This part closes the mains compartment on the left flank of a motor pump. Depth counts outwards from the compartment's seat, y back from its front, height from the motor shaft.
- Base plate, 2.5 mm thick, on the seat. It will be outlined to fit inside the cover.
- Two posts for 3.5 mm tapping screws, ending at depth 19 (y 48, height 14) and depth 43.5 (y 108, height −8).
- Capacitor 30 × 70 mm lying along y from 15 to 85, axis at depth 23, height −34. It needs steadying from outside.
- Rear panel, 3 mm thick, outer face at y = 162, leaning back 0.6°. It holds the mains inlet (depth 8 to 39, height −56 to −20) and takes 50 N from the plug; support its three free edges.
- Above, a 39 mm jar, axis at depth 58, y 11, bottom at height 28.5, must drop 22 mm.
- 230 V inside.
- Yearly need: 10,000.

Live parts call for an insulating, flame-retardant shell, so I mould it in ABS V0 with an even 2.5 mm wall. It opens towards the base, and every wall, rib and groove tapers that way, so the mould needs no slides.

The jar shapes the outline. Lowered, its bottom is at height 6.5 and its near side at depth 38.5. The cover is therefore full height, about 25 mm above the shaft, only out to depth 21.5; there it steps down to 3 mm and runs on outwards, leaving the jar about 4 mm. Lower down it bulges to about 50 mm to take the inlet and capacitor.

Two ribs, hollowed to 15.05 mm radius, hold the capacitor at y 21 and 73. At the rear a rib and a lip form a groove 2 mm deep for the panel's free edges, so the plug's push goes partly into the cover. Two 4 mm holes take the screws, and the wall lands on the post tops.

The model, in FreeCAD:

```python
"""Box cover. x is 0 at the seat and negative outwards, so depth is -x; y runs back from the front, z is the height from the shaft."""

import math
import FreeCAD as App
import Part
from FreeCAD import Vector

BOX_L = 162
BOX_WALL = 2.5
PANEL_T, PANEL_LAP, PANEL_LEAN = 3, 2, 0.01  # the inlet's panel, the depth of its groove in the cover, and its draft
BOX_OUTLINE = [(10, 25.8), (-21.5, 25, 6), (-21.5, 3, 4), (-46, 2.4, 7), (-46, -15, 12), (-52, -30, 25), (-44, -50, 12), (-44, -62.2, 6), (10, -63.4)]
BOX_POSTS = [(-21.5, 48, 14), (-46, 108, -8)]
CAP_D = 30
CAP_AT = (-23, 15, -34)
CRADLE_YS = (21, 73)


def slab(points):
    """A block with the given outline in x and y, taller than the cover."""
    outline = Part.makePolygon([Vector(x, y, -70) for x, y in points + points[:1]])
    return Part.Face(outline).extrude(Vector(0, 0, 140))


def box_outline():
    """The cover's section, with its corners rounded."""
    corners = [Vector(point[0], -5, point[1]) for point in BOX_OUTLINE]
    edges = []
    last = corners[0]
    for i in range(1, len(corners) - 1):
        corner = corners[i]
        radius = BOX_OUTLINE[i][2]
        arriving = (corner - corners[i - 1]).normalize()
        leaving = (corners[i + 1] - corner).normalize()
        half = arriving.getAngle(leaving) / 2
        setback = radius * math.tan(half)
        start = corner - arriving * setback
        end = corner + leaving * setback
        middle = corner + (leaving - arriving).normalize() * (radius / math.cos(half) - radius)
        edges.append(Part.LineSegment(last, start).toShape())
        edges.append(Part.Arc(start, middle, end).toShape())
        last = end
    edges.append(Part.LineSegment(last, corners[-1]).toShape())
    edges.append(Part.LineSegment(corners[-1], corners[0]).toShape())
    return Part.Face(Part.Wire(edges))


def box_body(inset):
    """The cover's outside, drawn in by inset; it runs on past the seat and the rear end."""
    outline = box_outline()
    if inset:
        outline = outline.makeOffset2D(-inset)
    front = slab([(-60, -10), (20, -10), (20, inset - 0.4), (-60, inset + 1.2)])
    body = outline.extrude(Vector(0, BOX_L + 15, 0)).cut(front)
    if inset < 3.5:
        front_face = min(body.Faces, key=lambda face: face.CenterOfMass.y)
        body = body.makeFillet(max(3.5 - inset, 1), front_face.Edges)
    return body


def cradle(y, root, tip):
    x, _, z = CAP_AT
    cap = Part.makeCylinder(CAP_D / 2 + 0.05, 10, Vector(x, y - 5, z), Vector(0, 1, 0))
    length = tip - root
    draft = length * math.tan(math.radians(0.7))
    web = Part.makeWedge(-1, 0, -12, -12 + draft, -1 + draft, 1, length, 12, 12 - draft, 1 - draft)
    web.Placement = App.Placement(Vector(root, y, z), App.Rotation(Vector(0, 0, 1), -90))
    return web.cut(cap)


tip = BOX_L + 25 * PANEL_LEAN  # the panel's outer face, at its free edge
rib = [(-55, tip - PANEL_T - 2.6), (-BOX_WALL - 0.2, tip - PANEL_T - 2), (-BOX_WALL - 0.2, tip - PANEL_T - 0.62), (-55, tip - PANEL_T - 0.1)]
lip = [(-55, tip + 0.05), (0, tip + 0.6), (0, tip + 5), (-55, tip + 5)]
groove = slab(rib).fuse(slab(lip)).cut(box_body(BOX_WALL + PANEL_LAP))  # takes the panel's three free edges

room = box_body(BOX_WALL).cut(groove)
for y in CRADLE_YS:
    room = room.cut(cradle(y, -52, CAP_AT[0] - 9.5))

extent = slab([(-60, -10), (0, -10), (0, tip + 3), (-60, tip + 3 - 1.2)])
cover = box_body(0).common(extent).cut(room)
for x, y, z in BOX_POSTS:
    cover = cover.cut(Part.makeCylinder(2, BOX_WALL + 2, Vector(x - 1, y, z), Vector(1, 0, 0)))

result = cover.removeSplitter()
Part.show(result)
```
